A hollow shaft is needed to carry a robot's track pulley and drive a second pulley outboard, while a separate 19.4 mm shaft turns inside it. From its inner end it meets, in order: a 20 x 32 x 7 bearing on the inner shaft, at 0 to 7 mm; a bevel wheel with a 40 mm bore, ending at 10 with its shim; the track pulley, bore 38, from 15. Wheel and pulley each have six M4 holes on a 52 mm circle, offset 30° from each other. Then come a 35 mm bore bearing at 62 to 69, another at 81 to 88 that must slide off by hand, and the outboard pulley from 88, with a 30 mm bore and a 5 mm key. Peak torque is 22 N m, and a knock puts 380 N across it at 104 mm. Eight go into a year's robots.

Three bearings, two pulleys and a gear must share one axis, so the sleeve is a single turned piece of C45 with ground bearing seats.

A 62 mm flange between 10 and 15 mm takes the bevel wheel on one face and the pulley on the other. Twelve M4 threads alternate round it, so torque passes between them without going down the tube.

The fixed bearing's seat is 35.01 mm, a light press; the outer one is 34.99 mm, so it slides off by hand.

The bore is 29.5 mm and the middle is relieved to 33 mm to save weight. That leaves a 1.75 mm wall: 22,000 / 2,550 mm³ = 9 MPa in torsion, and the knock bends it with about 10 MPa. From 84 mm on the bore narrows to 20.5 mm, which clears the inner shaft and leaves 1.75 mm under the 3 mm keyway.

CAD program (OpenSCAD, mm):

```openscad
// Drive sleeve.

$fn = 96;
eps = 0.01;

KEY_DEPTH = 3.0;  // DIN 6885: in the shaft
BEARING_BORE = 35;  // 6807
PILOT_PLAY = 0.04;  // taken off the shaft
KEYED_PLAY = 0.03;
GROUND_PLAY = 0.01;
STEEL_PRESS = 0.01;
BEVEL_BORE = 40;

SLEEVE_FLANGE = 62;
SLEEVE_FLANGE_FROM = 10;
SLEEVE_FLANGE_TO = 15;
SLEEVE_SCREW_R = 26;
SLEEVE_SCREWS = 6;
SLEEVE_PILOT = 38;
SLEEVE_WAIST = 33;
SLEEVE_WAIST_FROM = 21;
SLEEVE_WAIST_TO = 58;
SLEEVE_SHOULDER = 62;
SLEEVE_STEP = 87.7;
SLEEVE_LENGTH = 103;
SLEEVE_END = 30;
SLEEVE_BORE = 29.5;
SLEEVE_BORE_STEP = 84;
SLEEVE_KEY = [5, 12];  // smaller than DIN 6885 gives for a solid shaft, for the thin wall
SLEEVE_KEY_Z = 95;
SLEEVE_TIGHT = BEARING_BORE + STEEL_PRESS;
SLEEVE_TIGHT_TO = 70;
SLEEVE_LOOSE = BEARING_BORE - GROUND_PLAY;  // the outer bearing slides off by hand

// [diameter, z, chamfer]
SLEEVE_SECTION = [
    [32 - STEEL_PRESS, 0, 0.5],
    [BEVEL_BORE - PILOT_PLAY, 0, 0.5],
    [BEVEL_BORE - PILOT_PLAY, SLEEVE_FLANGE_FROM],
    [SLEEVE_FLANGE, SLEEVE_FLANGE_FROM, 0.3],
    [SLEEVE_FLANGE, SLEEVE_FLANGE_TO, 0.3],
    [SLEEVE_PILOT - PILOT_PLAY, SLEEVE_FLANGE_TO],
    [SLEEVE_PILOT - PILOT_PLAY, SLEEVE_WAIST_FROM],
    [SLEEVE_WAIST, SLEEVE_WAIST_FROM],
    [SLEEVE_WAIST, SLEEVE_WAIST_TO],
    [SLEEVE_PILOT - PILOT_PLAY, SLEEVE_WAIST_TO],
    [SLEEVE_PILOT - PILOT_PLAY, SLEEVE_SHOULDER, 0.2],
    [SLEEVE_TIGHT, SLEEVE_SHOULDER],
    [SLEEVE_TIGHT, SLEEVE_TIGHT_TO],
    [SLEEVE_LOOSE, SLEEVE_TIGHT_TO + 1],
    [SLEEVE_LOOSE, SLEEVE_STEP, 0.5],
    [SLEEVE_END - KEYED_PLAY, SLEEVE_STEP],
    [SLEEVE_END - KEYED_PLAY, SLEEVE_LENGTH, 0.5],
    [20.5, SLEEVE_LENGTH],
    [20.5, SLEEVE_BORE_STEP],
    [SLEEVE_BORE, SLEEVE_BORE_STEP],
    [SLEEVE_BORE, 7],
    [32 - STEEL_PRESS, 7]
];

// The (radius, z) outline of a turned section, with its chamfers.
function section(corners) =
    let (n = len(corners), points = [for (c = corners) [c[0] / 2, c[1]]])
    [for (k = [0 : n - 1])
        let (point = points[k], beside = [points[(k + n - 1) % n], points[(k + 1) % n]])
        each (len(corners[k]) > 2
            ? [for (other = beside) point + (other - point) / norm(other - point) * corners[k][2]]
            : [point])];

module turned(corners) {
    rotate_extrude($fn = 360)
        polygon(section(corners));
}

module ring_of(radius, count, start = 0) {
    for (k = [0 : count - 1])
        rotate([0, 0, start + 360 * k / count])
            translate([radius, 0, 0])
                children();
}

module screw_hole() {
    translate([0, 0, SLEEVE_FLANGE_FROM - eps])
        cylinder(d = 4, h = SLEEVE_FLANGE_TO - SLEEVE_FLANGE_FROM + 2 * eps);
}

// Closed keyway that opens toward +x.
module shaft_keyway(d, z, key) {
    translate([d / 2 - KEY_DEPTH, 0, z])
        rotate([0, 90, 0])
            linear_extrude(key[0])
                hull()
                    for (side = [-1, 1])
                        translate([side * (key[1] - key[0]) / 2, 0])
                            circle(d = key[0]);
}

difference() {
    turned(SLEEVE_SECTION);

    // pulley screw holes
    ring_of(SLEEVE_SCREW_R, SLEEVE_SCREWS) screw_hole();

    // bevel screw holes
    ring_of(SLEEVE_SCREW_R, SLEEVE_SCREWS, 180 / SLEEVE_SCREWS) screw_hole();

    shaft_keyway(SLEEVE_END, SLEEVE_KEY_Z, SLEEVE_KEY);
}
```
